Two battery packs feed two motor groups in a cargo drone, and one pole of all four leads has to meet at a single junction inside the fuselage. The leads end in 22 mm wide lugs for M8 screws, which sit at x ±22, y ±20 mm from the junction's centre. Two insulated posts with M5 studs carry it at x ±48, y 0.

A loaded hover takes about 600 A in all, and after a fault one pack supplies it alone for a minute. The junction lives in damp, vibrating air, and 120 are needed a year.

Current and clean contact faces decide this part. I choose a flat copper plate, 3 mm thick and 116 x 64 mm, laser-cut with no bends. A flat blank needs no tooling for 120 a year.

The tightest section runs through two of the M8 clearance holes: (64 − 2 × 8.4) × 3 = 142 mm². Even if all 600 A crossed it, the density would be 4.2 A/mm², about what a 70 mm² lead sees at 300 A.

The lug holes are 8.4 mm and the post holes 5.5 mm. The corners are cut back toward the posts, because little current flows out there, and rounded at 6 mm. Tumbling takes off burrs that could cut insulation. The copper stays bare, so contact grease keeps damp air from the faces under the lugs.

CAD program (build123d, mm):

```python
"""Bus plate."""

from math import acos, sin, tan
from build123d import *

BUS_T = 3
BUS_POST_X = 48
BUS_LUG = (22, 20)
CLEAR = {3: 3.4, 4: 4.5, 5: 5.5, 6: 6.6, 8: 8.4, 10: 10.5}
LOW = (Align.CENTER, Align.CENTER, Align.MIN)
CUT, SIDES = Mode.SUBTRACT, (1, -1)
Z = Vector(0, 0, 1)


def aim(at, way, x=None):
    """A place whose z points along way."""
    return Plane(origin=at, z_dir=way, x_dir=x).location


def outline(*corners):
    """A face through corners (u, v) or (u, v, radius)."""
    points, stops = [Vector(c[0], c[1]) for c in corners], []
    for k, corner in enumerate(corners):
        p = points[k]
        if len(corner) < 3:
            stops.append((p,))
            continue
        a, b = (points[k - 1] - p).normalized(), (points[(k + 1) % len(points)] - p).normalized()
        half = acos(a.dot(b)) / 2
        run = corner[2] / tan(half)
        stops.append((p + a * run, p + (a + b).normalized() * corner[2] * (1 / sin(half) - 1), p + b * run))
    edges = []
    for stop, following in zip(stops, stops[1:] + stops[:1]):
        if len(stop) == 3:
            edges.append(Edge.make_three_point_arc(*stop))
        if (following[0] - stop[-1]).length > 1e-6:
            edges.append(Edge.make_line(stop[-1], following[0]))
    face = Face(Wire(edges))
    return face if face.normal_at().Z > 0 else -face


def along_z(face, start, end, mode=Mode.ADD):
    """Extrudes a sketch in (x, y)."""
    extrude(Plane.XY.offset(min(start, end)) * face, abs(end - start), dir=Z, mode=mode)


def bosses(points, way, d, length, mode=Mode.ADD):
    with Locations(*[aim(p, way) for p in points]):
        Cylinder(d / 2, length, align=LOW, mode=mode)


def holes(points, way, d, depth):
    bosses(points, way, d, depth, CUT)


with BuildPart() as plate:
    along_z(outline((-58, -10, 6), (-36, -32, 6), (36, -32, 6), (58, -10, 6), (58, 10, 6), (36, 32, 6), (-36, 32, 6), (-58, 10, 6)), 0, BUS_T)
    holes([(a * BUS_LUG[0], b * BUS_LUG[1], 0) for a in SIDES for b in SIDES], Z, CLEAR[8], BUS_T)
    holes([(s * BUS_POST_X, 0, 0) for s in SIDES], Z, CLEAR[5], BUS_T)

result = plate.part
```
